First gear of a servo's train, fixed on the motor's shaft. The datum is the top of the motor's nose.
- Shaft: 1.5 mm diameter, plain steel, ending at 2.3 mm. It can be supported from behind during fitting.
- It drives a brass wheel of 53 teeth, module 0.3, 20 degrees, shift -0.35, at 9.45 mm centres. The wheel's teeth lie from 1.1 to 2.1 mm.
- It turns in a well 4.8 mm across, with a ceiling at 2.6 mm.
- Torque 4.3 mN m at stall; about 20,000 rpm free; frequent reversals.
- It must never slip on the shaft, and there's no room for a screw or key.
- One per servo, 100,000 servos a year.

At 9.45 mm centres and module 0.3 the pinion gets 10 teeth. So few would be undercut, and a shift of +0.35 fills the roots out. The tips come to 3.8 mm, half a millimetre clear of the well all round.

With no room for a key, it holds by a press fit: the bore is 1.48 mm on a 1.5 mm shaft. The root circle is 2.46 mm, which leaves a rim of only 0.49 mm. The press stretches the bore by up to 1.4 %, so the rim yields a little, and the steel must do that without cracking. That decides for tough, heat-treated 42CrMo4 over a hardened gear. The tooth force is just 4.3 / 1.5 = 2.9 N, so hard flanks aren't needed.

It is 2.0 mm long, twice the wheel's width, mainly for grip on the shaft. A 0.2 mm lead-in at the lower end starts the press; a bigger one would cut too far into the rim.

The part in FreeCAD (millimetres):

```python
"""Motor pinion. Tough steel, whose thin rim bears the press.

Z = 0 is its lower end, 0.3 mm above the top of the motor's nose.
"""

import math
import FreeCAD as App
import Part
from FreeCAD import Vector

STAGES = ((0.3, 10, 53), (0.3, 12, 48), (0.3, 12, 48), (0.4, 13, 42))
PRESSURE_ANGLE, SHIFT = 20, 0.35  # pinions are shifted out, wheels in
BACKLASH = (0.03, 0.03, 0.025, 0.02)  # off each tooth, by stage
MOTOR_PINION_L = 2.0
REAMED_PRESS = 0.02
MOTOR_PINION_LEAD_IN = 0.2
MOTOR_SHAFT_D = 1.5


def polar(radius, degrees):
    return Vector(radius * math.cos(math.radians(degrees)), radius * math.sin(math.radians(degrees)), 0)


def lead_in(d, size):
    """A 45 degree chamfer for the mouth of a hole that opens downward at Z = 0."""
    return Part.makeCone(d / 2 + size, d / 2 - size, 2 * size)


def pinion_of(stage):
    module, teeth, _ = STAGES[stage]
    return module, teeth, SHIFT, BACKLASH[stage]


def tip_d(module, teeth, shift, _):
    return module * (teeth + 2 + 2 * shift)


def root_d(module, teeth, shift, _):
    return module * (teeth - 2.5 + 2 * shift)


def half_tooth(module, teeth, shift, backlash, radius):
    """Degrees from the middle of a tooth to its involute flank, at that radius."""
    pressure = math.radians(PRESSURE_ANGLE)
    thickness = module * (math.pi / 2 + 2 * shift * math.tan(pressure)) - backlash
    there = math.acos(min(module * teeth / 2 * math.cos(pressure) / radius, 1))
    return math.degrees(thickness / (module * teeth) + math.tan(pressure) - pressure - math.tan(there) + there)


def gear_outline(gear):
    """Spur teeth, the first on +X."""
    module, teeth = gear[:2]
    root, tip, pitch = root_d(*gear) / 2, tip_d(*gear) / 2, 360 / teeth
    start = max(module * teeth / 2 * math.cos(math.radians(PRESSURE_ANGLE)), root)
    radii = (start, (start + tip) / 2, tip)
    foot = half_tooth(*gear, start)
    edges = []
    for k in range(teeth):
        rising, falling = [[polar(r, k * pitch + side * half_tooth(*gear, r)) for r in radii] for side in (-1, 1)]
        if start > root:
            edges.append(Part.makeLine(polar(root, k * pitch - foot), rising[0]))
        edges.append(Part.Arc(*rising).toShape())
        edges.append(Part.Arc(rising[-1], polar(tip, k * pitch), falling[-1]).toShape())
        edges.append(Part.Arc(*reversed(falling)).toShape())
        if start > root:
            edges.append(Part.makeLine(falling[0], polar(root, k * pitch + foot)))
        edges.append(Part.Arc(polar(root, k * pitch + foot), polar(root, (k + 0.5) * pitch), polar(root, (k + 1) * pitch - foot)).toShape())
    return Part.Face(Part.Wire(edges))


part = gear_outline(pinion_of(0)).extrude(Vector(0, 0, MOTOR_PINION_L))
part = part.cut(Part.makeCylinder((MOTOR_SHAFT_D - REAMED_PRESS) / 2, MOTOR_PINION_L + 2, Vector(0, 0, -1)))
part = part.cut(lead_in(MOTOR_SHAFT_D - REAMED_PRESS, MOTOR_PINION_LEAD_IN))

result = part
Part.show(result)
```
